- Six million a year, twelve to a terminal block. Each presses one wire, 0.14 to 4 mm², against a copper wall and holds it against a pull of up to 60 N.
- Datum: x from the block's middle, z from the floor where the wire stops.
- Copper wall: face at x 11.1, up to z 5.5. Wire comes down between x 8.3 and the wall, and must push in by hand.
- Copper tongue to lean on: face at x 2.5, up to z 5, 2.65 wide, with a peg 1.2 across and 0.6 high at z 3.5.
- Release button: its round nose, radius 0.4, rests at x 6.2 with its lowest point at z 6.7. It moves down 2.25, must then free a 2.7 mm conductor, and is lifted again by the spring. 35 N at most.
- Room: x 0.5 to 5.1 above z 9, roof at z 14.35; below z 7.5 the lane is 2.95 wide. Next spring 5.15 away.
- At least 2 N with no wire; up to 100 °C.

One strip has to be spring, wire ramp and gripping edge. I take 0.45 mm stainless spring steel 301 in a very hard temper, blanked and formed on a multi-slide, then stress relieved. All inside radii are 1.8, four thicknesses, which such hard strip needs.

The heel stands on the tongue, with an eye of 1.25 over the peg. Beside the eye 1.3 x 0.45 mm is left, so 60 N gives 103 MPa. The back leans 30 degrees inward, to make room for a large loop under the roof.

The loop is 4 wide and the leg tapers to 2.1 below it, which spreads the bending. At rest the button's nose sits in the lower bend; pressed, it slides onto a shelf 11 degrees below level. The ramp falls at 35 degrees to the wall, leads the wire in and bites when it is pulled.

The button's full stroke turns the leg by about 16.4 degrees and moves the edge 2.65 mm, or an estimated 2.8 with the strip's bending. For that the waist hangs upright and is 3.66 long, which leaves 0.28 mm between the lower bend and the heel. A waist 2.55 long that leans toward the heel, at 104 degrees below level, would let the bend meet the heel after about 12 degrees, with the edge only 1.8 mm from the wall. The shelf is only 1.7 long: at 2.25 the edge would sit higher on the wall and move 2.57 mm. The free loop stands 4 degrees wider, for an estimated 4 N when empty. Opening, set and pull need tests.

CAD program (CadQuery, mm):

```python
"""Clamp spring. Bent as fitted, but turned so that its back lies along x, with the origin at the end of its heel.
Unloaded, the loop stands 4 degrees wider. SEAT puts it in the block, where the brief's floor is at z 3."""

from math import copysign, cos, radians
import cadquery as cq

STEP = 0.05
BAR_Z = 3
CONTACT_X = 11.1
TONGUE_X = 2.5
PEG_D = 1.2
PEG_Z = 3.5
SPRING_T = 0.45
SPRING_R = 1.8
HEEL_W, LOOP_W, WAIST_W, LEG_W = 2.55, 4, 2.1, 2.7
LEAN, WAIST_ANGLE, SHELF_ANGLE, RAMP_ANGLE = 30, 90, 11, 35  # the back from upright; the others below level
RUNS = [(7.5, HEEL_W, -LEAN),  # heel, on the tongue: length, width at its end, the bend that follows
        (2.8, LOOP_W, LEAN + 90 + WAIST_ANGLE),  # back, then the loop
        (3.66, WAIST_W, SHELF_ANGLE - WAIST_ANGLE),  # waist, tapered to share the bending with the loop; upright, so that its bend clears the heel
        (1.7, LEG_W, RAMP_ANGLE - SHELF_ANGLE)]  # shelf for the button; the ramp for the wire follows
MID_R, EYE_D = SPRING_R + SPRING_T / 2, PEG_D + STEP
SEAT = cq.Location((TONGUE_X + SPRING_T / 2, 0, BAR_Z + STEP), (0, 1, 0), -90 - LEAN)
STARTS = [cq.Location((0, 0, 0), (0, 1, 0), LEAN)]  # of each straight, in the middle of the strip; the back lies along x
for run, _, bend in RUNS:
    centre = copysign(MID_R, bend)
    STARTS.append(STARTS[-1] * cq.Location((run, 0, -centre), (0, 1, 0), bend) * cq.Location((0, 0, centre)))
ramp_start = (SEAT * STARTS[4] * cq.Location((0, 0, SPRING_T / 2))).toTuple()[0]
RAMP_L = (CONTACT_X - ramp_start[0]) / cos(radians(RAMP_ANGLE))
RUNS.append((RAMP_L, LEG_W, 0))

spring = cq.Workplane()
start = HEEL_W
for place, (length, end, turn) in zip(STARTS, RUNS):
    straight = (
        cq.Workplane(cq.Plane(place))
        .polyline([(0, -start / 2), (length, -end / 2), (length, end / 2), (0, start / 2)])
        .close()
        .extrude(SPRING_T / 2, both=True)
    )
    spring = spring.union(straight)
    if turn:
        axis_x = copysign(MID_R, turn)
        curve = (
            cq.Workplane(cq.Plane(place * cq.Location((length, 0, 0), (0, 1, 0), 90)))
            .rect(SPRING_T, end)
            .revolve(abs(turn), (axis_x, 0), (axis_x, axis_x))
        )
        spring = spring.union(curve)
    start = end

eye = (  # eye for the peg
    cq.Workplane(cq.Plane(STARTS[0] * cq.Location((PEG_Z - STEP, 0, 0))))
    .circle(EYE_D / 2)
    .extrude(SPRING_T, both=True)
)
spring = spring.cut(eye)

result = spring
```
